Three cables cross the inside of a conveyor just above its returning belt. They need a support that keeps them off it; 250 a year.

Origin: corner between a cross link's inner face (x = 0) and a side plate's inner face (y = 0), at the frame's lower edge. The room lies towards -x and +y.

- Belt surface at z = 10, moving at 0.6 m/s.
- Link face from z = 35 to 67, with M4 threads at z = 49, y = 40 and 100.
- A rail end fills x below -35, y below 14.2.
- Cables of 6.5, 4.5 and 3.5 mm run from the plate to connectors at x = -77, -50 and -23, z = 29.5, whose rear ends are at y = 102 to 111.
- The two thinner cables are gripped as an 8 mm bundle, 15 mm from the link at y = 36. The bought tie has an eye for an M4 stud, 13 mm from the bundle's axis.

The cables weigh little, so clearance to the belt decides the shape. One 1.5 mm sheet of 5052-H32, laser-cut and bent twice, gives a wall, a floor and a lip.

The wall screws to the link through two 4.5 mm holes. The lowest point, at the bend, is at z = 12.6, 2.6 mm above the belt, and the floor rises by 2° away from the wall. Scatter in the bend angle then can't bring its free edge down to the belt.

The floor is 90 mm wide, to reach under the connector at x = -77, and the lip keeps slack cable in. The tray runs from y = 2 to 118, past the connectors' rear ends.

A notch leaves only 33 mm of width beside the rail's end and clears it by about 2 mm. A 4 mm hole at x = -28, y = 36 takes the pressed stud, which puts the tie's bundle 15 mm from the link.

CAD program (CadQuery, mm):

```python
"""Cable tray. The origin is where the link's inner face and the side plate's meet, at the height of the frame's lower edge."""

import math
import cadquery as cq

SHEET_T = 1.5  # thickness of the sheet
TRAY_AT, TRAY_L, TRAY_W, TRAY_Z, TRAY_TOP, TRAY_LIP = 2, 116, 90, 12.5, 55, 12  # inset from the side plate, length along y, width, underside, top of its wall, lip
TRAY_RISE = 2  # degrees by which the floor rises from the wall, so that the bend's scatter never brings it to the belt
TRAY_NOTCH = (14, 33)  # clear of the rail: its length, and the width that stays beside it
TRAY_SCREWS_AT, TRAY_SCREW_Z = (40, 100), 49
TIE_AT, TIE_OUT = 36, 15  # a tie on a stud grips both motor cables: inset, and their distance from the link
TIE_HEAD = (6.4, 8.8, 4.6)
TIE_HOLE = 4.4
STUD_D = 4
PHASE_D, HALL_D = 4.5, 3.5  # unscreened motor cables with thin FEP walls: cores 1.6 and 0.9 across, sheath 0.5 and 0.4
TIE_R = (PHASE_D + HALL_D) / 2
TIE_EYE = TIE_R + TIE_HEAD[2] + TIE_HOLE
CLEAR = {3: 3.4, 4: 4.5, 5: 5.5, 6: 6.6}
TRAY_FLOOR = cq.Location((0, 0, TRAY_Z), (0, 1, 0), TRAY_RISE)  # the floor's underside, from the foot of the wall
TRAY_STUD = TRAY_FLOOR * cq.Location((-TIE_OUT - TIE_EYE, TIE_AT, 0))


def side(inset):
    """x is measured from the link, and the sketch's y is the tray's z."""
    rise = math.radians(TRAY_RISE)
    on_floor = lambda x, z: (x * math.cos(rise) + z * math.sin(rise), TRAY_Z + z * math.cos(rise) - x * math.sin(rise))
    return [(-inset, TRAY_TOP), on_floor(-inset * math.tan(math.pi / 4 + rise / 2), inset), on_floor(inset - TRAY_W, inset), on_floor(inset - TRAY_W, TRAY_LIP)]


tray = (
    cq.Workplane("XZ", origin=(0, TRAY_AT, 0))
    .polyline(side(0)[::-1] + side(SHEET_T))
    .close()
    .extrude(-TRAY_L)
)
for inset, radius in ((SHEET_T, SHEET_T), (0, 2 * SHEET_T)):
    wall_bend, lip_bend = [
        cq.selectors.NearestToPointSelector((x, TRAY_AT + TRAY_L / 2, z)) for x, z in side(inset)[1:3]
    ]
    tray = tray.edges(wall_bend + lip_bend).fillet(radius)

long, wide = TRAY_NOTCH
notch = (
    cq.Workplane("XY")
    .box(2 * TRAY_W, 2 * long, 4 * TRAY_LIP)
    .edges("|Z")
    .fillet(SHEET_T)
    .translate((-wide - TRAY_W, TRAY_AT, 0))
)
screws = (
    cq.Workplane("YZ")
    .pushPoints([(at, TRAY_SCREW_Z) for at in TRAY_SCREWS_AT])
    .circle(CLEAR[4] / 2)
    .extrude(-2 * SHEET_T)
)
stud = cq.Workplane("XY").circle(STUD_D / 2).extrude(2 * SHEET_T, both=True)

result = (
    tray.cut(cq.Workplane(obj=notch.val().moved(TRAY_FLOOR)))
    .cut(screws)
    .cut(cq.Workplane(obj=stud.val().moved(TRAY_STUD)))
)
```
